This pin is the hinge of a clamp's hand lever. The datum is the outside of the lever's first wall.

- The lever's first wall runs from 0 to 2 mm and has a 3.2 mm hole. Its second wall runs from 18 to 20 mm and has a 2.5 mm hole.
- Between them stand the two ears of the base, 2 mm thick and 15.4 mm across, with 3.2 mm holes.
- The lever must swing freely through 176 degrees after assembly, and the joint must never come apart.
- Spring wires sweep past 1.4 mm outside each wall.
- The lever pulls across the pin with up to 310 N, shared by its two walls.
- We fit 50,000 a year, from one side.

The danger is that closing the pin squeezes the lever's walls onto the ears. A shoulder prevents that. It is 3 mm in diameter and 18 mm long, so it passes through the first wall and ends against the inside of the second. The walls stay 16 mm apart round ears of 15.4 mm.

A 2.4 mm tail goes on through the second wall. Its hollow end is rolled out to 3.6 mm, over the 2.5 mm hole. The roll stands out only 0.4 mm and the 5 mm head 0.9 mm, so both clear the spring wires.

Each wall pulls with 155 N, 2.3 mm from the middle of the nearest ear. That bends the 3 mm shoulder to about 135 MPa, which C10C carries. The steel is also soft enough to roll over. Cold heading forms head, shoulder and tail without cutting, which suits the volume.

The model, in OpenSCAD:

```openscad
// Pivot rivet.

$fn = 96;

SHEET = 2;
EARS_W = 15.4;
SIDE_PLAY = 0.3;
LEVER_W = EARS_W + 2 * (SIDE_PLAY + SHEET);
PIVOT_RIVET = [2.4, 5, 0.9];  // shank's diameter, head's diameter, head's height
PIVOT_D = 3;
// times the shank's diameter; RIVET_FILLET, times the shoulder's
RIVET_BORE = 0.7;
RIVET_SINK = 0.25;
RIVET_ROLL = 1.5;
RIVET_RISE = 0.18;
RIVET_FILLET = 0.05;
PIVOT_GRIP = LEVER_W;

function arc(centre, r, from, to, steps = 24) =
    [for (i = [0 : steps]) let (a = from + (to - from) * i / steps) centre + r * [cos(a), sin(a)]];

// A semi-tubular rivet as set: the head stands on z = 0; the tail is rolled over.
// A shoulder under the head carries the pivot.
module set_rivet(d, head_d, head_h, grip, shoulder_d, shoulder_h) {
    bore = RIVET_BORE * d / 2;
    roll = RIVET_ROLL * d / 2;
    rise = RIVET_RISE * d;
    roll_r = 0.8 * rise;
    neck_r = RIVET_FILLET * shoulder_d;
    dome_h = head_h * 2 / 3;
    dome_r = (pow(head_d / 2, 2) + pow(dome_h, 2)) / (2 * dome_h);

    rotate_extrude()
        polygon(concat(
            arc([0, head_h - dome_r], dome_r, 90, 90 - asin(head_d / 2 / dome_r)),
            [[head_d / 2, 0]],
            arc([shoulder_d / 2 + neck_r, -neck_r], neck_r, 90, 180),
            [[shoulder_d / 2, -shoulder_h], [d / 2, -shoulder_h], [d / 2, -grip], [roll, -grip]],
            arc([roll - roll_r, roll_r - grip - rise], roll_r, 0, -90),
            arc([bore + roll_r, roll_r - grip - rise], roll_r, -90, -180),
            [[bore, RIVET_SINK * d - grip], [0, 1.6 * RIVET_SINK * d - grip]]
        ));
}

// drawn head up: the lever's walls, from 0 to 20 mm in the brief, lie from z = 0 down to z = -20
set_rivet(PIVOT_RIVET[0], PIVOT_RIVET[1], PIVOT_RIVET[2], PIVOT_GRIP, PIVOT_D, PIVOT_GRIP - SHEET);
```
